Background: the roof of a packing cell is a shallow cabinet, with a flat deck below and sheet hoods above. Posts keep the hoods' tops at their height.

Requirements:

- The space from the deck's upper face to the inside of the hood's top is 176 mm.
- The deck is 2 mm sheet with a 7.5 mm hole at each post. An M6 x 10 button screw comes up through it from below.
- Two posts stay on the deck, and a hinged hood of 35 kg comes down on them. Four are welded under a fixed hood of 2 mm stainless 304 and screwed to the deck.
- Worst load: half the hinged hood, about 175 N, straight down.
- Indoors, beside electrical gear.
- 120 a year.

Strength hardly matters here: 175 N on a 20 mm round bar is 0.6 MPa. The diameter comes from the deck's hole instead. A 20 mm end covers the 7.5 mm hole with 6 mm of land all round, so the post stands square on thin sheet.

The bar is 304, because four of the six are welded to a 304 hood. It is sawn to 176 mm, which fills the space exactly.

One end has an M6 thread 12 mm deep. The screw reaches 8 mm into it after passing the deck, so it can't bottom. The other end stays plain, as it is either welded or only touched by the hood. The two uses therefore share one piece, which is only sawn, drilled and tapped.

The model, in CadQuery:

```python
"""Roof post."""

import cadquery as cq

HEIGHT = 1900
ROOF_H = 180
SKIN = 2
ROOF_TOP = HEIGHT + ROOF_H
DECK = HEIGHT + SKIN
POST_D = 20
PITCH = {6: 1}


def tapped(body, size, depth):
    """Blind threads, with the tap drill two pitches deeper."""
    drill = round(size - PITCH[size] + 0.001, 1)
    thread = cq.Workplane("XY").circle(size / 2).extrude(depth)
    tip = cq.Workplane("XY").circle(drill / 2).extrude(depth + 2 * PITCH[size])
    return body.cut(thread).cut(tip)


HOOD_H = ROOF_TOP - DECK
length = HOOD_H - SKIN

post = cq.Workplane("XY").circle(POST_D / 2).extrude(length)

result = tapped(post, 6, 12)
```
